This is the seat on which a 6 mm steel ball sets the pressure of a hydraulic valve, at up to 350 bar.

It goes into an 11 mm H6 bore in cast iron, against a web with a 7 mm hole. The web is the datum. The end of a hardened guide, 10 mm outside and 6.5 inside, presses on the seat 5 mm away with 8 kN. The ball sits on the web side under a spring.

From the guide's side a 4 mm piston with a 2.2 mm nose reaches through and holds the ball open. The spring must win again only when the pressure behind the piston has fallen 12 to 15%, leaving aside the spring's own rate. No oil may creep round the outside. The edge has to last a million closings. One per valve, 3,000 a year.

The reload band fixes the bore. Ball and piston work against the same spring, so the drop is 1 - (d/4)². A 3.7 mm bore gives 14.4%; 3.8 would give under 10% and 3.6 would give 19%. The 2.2 mm nose leaves 0.75 mm all round for oil.

The ball shuts on the plain edge of the bore, which keeps the sealing diameter equal to one ground size. A chamfer there would enlarge it and upset the band.

The seat is a ring 5 mm long, turned from 100Cr6, hardened to 60 HRC and ground on the outside, bore and both ends. Since the ends are alike, it goes in either way round.

The outside is 0.02 mm over the bore, a light press fit that stops leakage, and 0.5 mm chamfers help it in. Against the web it bears on about 40 mm², so 8 kN gives 200 MPa of pressure on the iron.

CAD program (FreeCAD, mm):

```python
"""Pilot seat. The ball shuts on the edge of the bore. Both ends are ground alike, so it goes in either way."""

import FreeCAD as App
import Part
from FreeCAD import Vector

EDGE = 0.5
PRESS = 0.02  # in a bore that is held to H6
SEAT_D = 3.7
SEAT_OD = 11
SEAT_L = 5

seat = Part.makeCylinder((SEAT_OD + PRESS) / 2, SEAT_L)
seat = seat.makeChamfer(EDGE, [e for e in seat.Edges if isinstance(e.Curve, Part.Circle)])
seat = seat.cut(Part.makeCylinder(SEAT_D / 2, SEAT_L + 2, Vector(0, 0, -1)))

result = seat
Part.show(result)
```
